From a gearbox at the bottom to the upper rotor at the top, a shaft inside a helicopter's mast carries 1,375 N·m at 765 rpm and holds down a rotor that lifts with up to 10.5 kN. Measured from the gearbox's centre, its ends lie at −129 and +1,090 mm; the lower hub grips the last 32 mm and the upper hub the last 25 mm, both by internal involute splines of module 1.5 with 26 teeth and 25° flanks, and an M20 × 40 screw with a washer draws each hub against its end. Between the hubs it runs free inside a still tube with a 44 mm bore, and 24 shafts are needed a year.

The splines fix the outside at 42 mm, which leaves 1 mm to the still tube. What I can choose is the steel, the bore and how far the teeth run.

I hob the teeth over the full 1,219 mm. The shaft is then the same from end to end, and either end can go up. Only the 35.25 mm root counts for strength.

A 17 mm bore saves weight in the middle, where the metal does little, and lets an M20 thread be cut 37 mm deep in each end. That thread reaches past the hub's grip, so the weakest section is 35.25 mm outside and 20 mm inside: 1,375 N·m gives 178 MPa in shear. Tempered 42CrMo4 bears about twice that.

Reckoned on the root diameter, the shaft winds up by about 8° at full torque. That shifts the angle at which the two rotors' blades cross, and nothing else.

The model, in build123d:

```python
"""Inner shaft."""

import math
from collections import namedtuple
from build123d import *

Z = Vector(0, 0, 1)
SIDES = (-1, 1)  # the two flanks of a tooth
CUT = Mode.SUBTRACT
PITCH = {3: 0.5, 4: 0.7, 5: 0.8, 6: 1, 8: 1.25, 10: 1.5, 12: 1.75, 16: 2, 20: 2.5}
Bore = namedtuple("Bore", "at way d depth kind through sink fine")
DRILLED = []  # each hole as it is drawn, for the drilling programs


def sin(degrees):
    return math.sin(math.radians(degrees))


def cos(degrees):
    return math.cos(math.radians(degrees))


def polar(r, angle):
    return r * cos(angle), r * sin(angle)


def facing(at, way, x_dir=None):
    return Location(Plane(Vector(at), x_dir=x_dir, z_dir=way))


def outline(points, plane=Plane.XY):
    """A face through corners (x, y), or (x, y, radius) where they are rounded."""
    if isinstance(points, Face):
        return plane * points
    face = Face(Wire.make_polygon([p[:2] for p in points]))
    for p in points:
        if len(p) > 2 and p[2]:
            face = face.fillet_2d(p[2], [min(face.vertices(), key=lambda v: math.dist((v.X, v.Y), p[:2]))])
    return plane * face


def disc(d, z0, z1, at=(0, 0), mode=Mode.ADD, plane=Plane.XY):
    return extrude(plane.offset(z0) * Pos(*at) * Face(Wire.make_circle(d / 2)), z1 - z0, dir=plane.z_dir, mode=mode)


def drill_form(at, way, d, depth, kind="drill", through=True, sink=0, fine=0):
    """A hole into the face at a point, whose outward normal is way. kind: drill, flat (a counterbore), ream, bore or tap; sink: the diameter of a countersink or lead-in; fine: a fine pitch."""
    at, way = Vector(at), Vector(way).normalized()
    DRILLED.append(Bore(at, way, d, depth, kind, through, sink, fine))
    top = 0 if kind == "tap" and not sink else 2
    steps = [(0, top), (max(d, sink) / 2, top)] + ([(sink / 2, 0), (d / 2, (d - sink) / 2)] if sink else []) + [(d / 2, -depth)]
    if kind == "tap" and not through:
        pitch = fine or PITCH[d]
        steps += [((d - pitch) / 2, -depth), ((d - pitch) / 2, -depth - 2.5 * pitch)]
    point = 0.3 * d * (kind == "ream" and not through)
    return facing(at, way) * Solid.revolve(outline(steps + [(0, steps[-1][1] - point)], Plane.XZ), 360, Axis.Z)


def holes(points, z, way, d, depth, **how):
    add([drill_form((x, y, z), way, d, depth, **how) for x, y in points], mode=CUT)


def tapped(points, z, way, d, depth):
    holes(points, z, way, d, depth, kind="tap", through=False)


HEAD_Z = 2432
HUB_Z = 225
SHAFT_SEAT = HUB_Z + 45
SPLINE_M = 1.5
SPLINE_Z = 26
SPLINE_ANGLE = 25
INNER_D, INNER_BORE = SPLINE_M * (SPLINE_Z + 2), 17


def flank(module, teeth, r, pressure=20, play=0.0):
    """Half the angle that a tooth takes at radius r."""
    base = module * teeth / 2 * cos(pressure)
    involute = lambda a: math.degrees(math.tan(a) - a)
    return 90 / teeth - math.degrees(play / (module * teeth)) + involute(math.radians(pressure)) - involute(math.acos(min(base / r, 1)))


def toothed(module, teeth, pressure=20, play=0.0):
    """The face of a spur gear with a tooth on +x."""
    radii = [module * (teeth / 2 + k) for k in (-1.25, -0.6, 0, 0.5, 1)]
    half, edges = [flank(module, teeth, r, pressure, play) for r in radii], []
    for middle in (360 * k / teeth for k in range(teeth)):
        up, down = ([polar(r, middle + side * h) for r, h in zip(radii, half)] for side in SIDES)
        edges += [Edge.make_spline([Vector(p) for p in up]), Edge.make_three_point_arc(up[-1], polar(radii[-1], middle), down[-1]),
                  Edge.make_spline([Vector(p) for p in reversed(down)]), Edge.make_line(down[0], polar(radii[0], middle + 360 / teeth - half[0]))]
    return Face(Wire(edges))


def cut_spline(z0, z1, teeth=SPLINE_Z):
    gaps = Face(Wire.make_circle(INNER_D)).cut(toothed(SPLINE_M, teeth, SPLINE_ANGLE)).faces()[0]
    extrude(Pos(0, 0, z0) * gaps, z1 - z0, dir=Z, mode=CUT)


STEADY_W = 20
STEADY_SPAN = 40
TOP_SPLINE_L = 25
MAST_TOP = SHAFT_SEAT + STEADY_SPAN + STEADY_W + 1
SPLINE_TOP = MAST_TOP + 2 + TOP_SPLINE_L
GEAR_Z = 1700
TAPER_60 = (60, 95, 23)
CASE_H = 66
COVER_TOP = CASE_H + 10
THRUST_Z = COVER_TOP + 1
THRUST_END = THRUST_Z + 2 * TAPER_60[2] + 6
CARRIER_Z = HEAD_Z - GEAR_Z
INNER_END = CARRIER_Z + SPLINE_TOP

with BuildPart() as shaft:
    disc(INNER_D, -THRUST_END, INNER_END)
    disc(INNER_BORE, -THRUST_END, INNER_END, mode=CUT)
    cut_spline(-THRUST_END, INNER_END)
    tapped([(0, 0)], -THRUST_END, -Z, 20, 37)
    tapped([(0, 0)], INNER_END, Z, 20, 37)

result = shaft.part
```
